The last stretch of a strip track leads from the bond site to the exit magazine. x runs forward from the track's datum line, y along the travel from the bond site.

Strips 0.5 to 1.2 mm thick, up to 0.2 kg, slide over it at 300 mm/s, covering x = −8 to 81. The plate before it ends at y = 134.7 and has a notch in its end from x = 25 to 81, which this plate continues to y = 144. The track ends at y = 408, and the magazine's mouth is at 434.

Two bars carry the plate, x = 3 to 21 and x = 80 to 103, with tops 5.8 mm below the running level. They have M3 threads at x = 8, y = 144 and 395, and at x = 92, y = 141 and 392. The front ones also hold a guide strip on top. Jaws pass behind x = 1.5. Make 30 a year.

A strip arriving at speed must not catch, so the edges matter more than strength. The plate is cut by laser from stainless steel, which stands up to sliding metal, and then ground to 5.8 mm so that it runs level with its neighbour.

It starts at y = 135.3, which leaves a seam of 0.6 mm. That edge, and the end of the notch, are bevelled by 0.3 mm over 2 mm. A strip's front edge that hangs slightly low then climbs instead of stopping. The notch's bevel runs on to x = 81, as far as the strip reaches. If it stopped at x = 80, where the notch's round corner begins, the strip's front corner, which nothing carries over the notch, could catch on the last 1 mm. The bevel keeps its slope over the round corner, which begins 1 mm earlier, at y = 143, and so lies 0.45 mm low there. At the far end the surface falls by 1 mm over 8 mm, so a strip drooping toward the magazine slides on a slope and not on a sharp corner.

The two rear screws are countersunk 0.3 mm below the surface, because strips run over them. The front screws clamp the guide strip and the plate together, so they need only plain holes. A few further small holes are plain.

The part in build123d (millimetres):

```python
"""Exit plate."""

from typing import NamedTuple
from build123d import *

UP, DOWN, FRONT, REAR, FAR, NEAR = (Vector(v) for v in ((0, 0, 1), (0, 0, -1), (1, 0, 0), (-1, 0, 0), (0, 1, 0), (0, -1, 0)))
CAP, BUTTON, FLAT = "ISO4762", "ISO7380", "ISO10642"
CLEAR = {2: 2.4, 2.5: 2.9, 3: 3.4, 4: 4.5, 5: 5.5, 6: 6.6, 8: 9.0}
COUNTERBORE = {2.5: 5.2, 3: 6.2, 4: 7.8, 5: 9.5, 6: 11.0, 8: 15.0}
SINK = 2.24  # a countersunk head over its thread


class Screws(NamedTuple):
    """A bolted joint: the screws enter at `faces`, point along `way`, and reach their thread after `grip`."""

    kind: str
    d: float
    length: float
    way: Vector
    grip: float
    faces: list
    sunk: float = 0


def grid(xs, ys, zs):
    return [(x, y, z) for x in xs for y in ys for z in zs]


def both(v, about=0):
    return (about - v, about + v)


TRACK_Z = 300
DECK_Z = (252, 272)
TRACK_X, TRACK_END, TRACK_SEAM, PLATE_T = (2, 103), 408, 135, 5.8
RISER_Z = (DECK_Z[1], TRACK_Z - PLATE_T)
SLOT_X, SLOT_Y = (25, 81), (129, 144)
STRIP_X = (81, 103)
STRIP_T = 1.5
STRIP_MID = sum(STRIP_X) / 2
RAMP = (8, 1)
EDGE_RAMP = (2, 0.3)
SLOT_HOLES_X, SMALL_HOLE_X = (28, 79), 22
PLATES_DOWN = Screws(FLAT, 3, 10, DOWN, PLATE_T, grid((8,), (*both(TRACK_SEAM - 9), *both(TRACK_SEAM + 9), *both(TRACK_END - 13)), (TRACK_Z,)), 0.3)  # sunk, so that the strip passes over them
STRIPS_DOWN = Screws(CAP, 3, 14, DOWN, PLATE_T + STRIP_T, grid((STRIP_MID,), (*both(TRACK_SEAM - 6), *both(TRACK_SEAM + 6)), (TRACK_Z + STRIP_T,)))
FAR_STRIP_DOWN = Screws(BUTTON, 3, 14, DOWN, PLATE_T + STRIP_T, [(STRIP_MID, 392, TRACK_Z + STRIP_T)])


def outline(axis, corners, at):
    """A sketch across `axis`. Corners are (u, v) or (u, v, radius): x, y for "z"; y, z for "x"; x, z for "y"."""
    with BuildSketch() as sketch:
        with BuildLine():
            Polyline(*[c[:2] for c in corners], close=True)
        make_face()
        for c in (c for c in corners if len(c) > 2):
            fillet(sketch.vertices().sort_by_distance((*c[:2], 0))[0], c[2])
    return {"z": Plane.XY.offset(at), "x": Plane.YZ.offset(at), "y": Plane.XZ.offset(-at)}[axis] * sketch.sketch


def prism(axis, corners, span, mode=Mode.ADD):
    extrude(outline(axis, corners, min(span)), abs(span[1] - span[0]), dir={"x": FRONT, "y": FAR, "z": UP}[axis], mode=mode)


def along(points, way, start=0):
    return Locations(*[Plane(Vector(p) + way * start, z_dir=way).location for p in points])


def rods(points, way, d, length, start=0, mode=Mode.ADD):
    with along(points, way, start + length / 2):
        Cylinder(d / 2, length, mode=mode)


def holes(points, way, d, depth, start=0):
    rods(points, way, d, depth, start, Mode.SUBTRACT)


def countersinks(points, way, d, to, start=0):
    with along(points, way, start + (d - to) / 4):
        Cone(d / 2, to / 2, (d - to) / 2, mode=Mode.SUBTRACT)


def cleared(*joints):
    for s in joints:
        holes(s.faces, s.way, CLEAR[s.d], s.grip)
        if s.kind == FLAT:
            countersinks(s.faces, s.way, SINK * s.d + 0.05 + 2 * s.sunk, CLEAR[s.d])
        elif s.sunk:
            holes(s.faces, s.way, COUNTERBORE.get(s.d, 4.3), s.sunk)


def ramp(x, y, toward, size):
    """Bevels a plate's upper edge at y; the plate lies `toward` of it."""
    run, rise = size
    prism("x", [(y, TRACK_Z), (y + toward * run, TRACK_Z), (y, TRACK_Z - rise)], x, Mode.SUBTRACT)


def handed(side):
    if side < 0:
        mirror(about=Plane.XZ, mode=Mode.REPLACE)


def plate_ramps(seam, slot, toward):
    """Where a plate's edges are bevelled at a seam and at its slot: (span in x, y, which way the plate lies, size)."""
    run, rise = EDGE_RAMP
    early = (run + 1, rise * (run + 1) / run)  # the same slope, begun 1 sooner: it takes in the slot's round front corner, which the strip passes over
    return [((TRACK_X[0] - 1, TRACK_X[1] + 1), seam, toward, EDGE_RAMP), ((SLOT_X[0] + 1, SLOT_X[1]), slot - toward, toward, early)]


END_RAMPS = {s: [*plate_ramps(s * (TRACK_SEAM + 0.3), s * SLOT_Y[1], s), ((TRACK_X[0] - 1, TRACK_X[1] + 1), s * TRACK_END, -s, RAMP)] for s in (-1, 1)}
side = 1

(x0, x1), y = TRACK_X, TRACK_SEAM + 0.3
with BuildPart() as p:
    prism("z", [(x0, y), (SLOT_X[0], y), (SLOT_X[0], SLOT_Y[1], 1), (SLOT_X[1], SLOT_Y[1], 1), (SLOT_X[1], y), (x1, y), (x1, TRACK_END), (x0, TRACK_END)], (RISER_Z[1], TRACK_Z))
    for edge in END_RAMPS[1]:
        ramp(*edge)
    holes(grid((15,), (173, 380), (TRACK_Z,)) + grid(SLOT_HOLES_X, (152,), (TRACK_Z,)) + [(SLOT_HOLES_X[1], 400, TRACK_Z)], DOWN, 4.8, PLATE_T)
    holes([(SMALL_HOLE_X, 152, TRACK_Z)], DOWN, 2.4, PLATE_T)
    cleared(PLATES_DOWN, STRIPS_DOWN, FAR_STRIP_DOWN)
    handed(side)

result = p.part
```
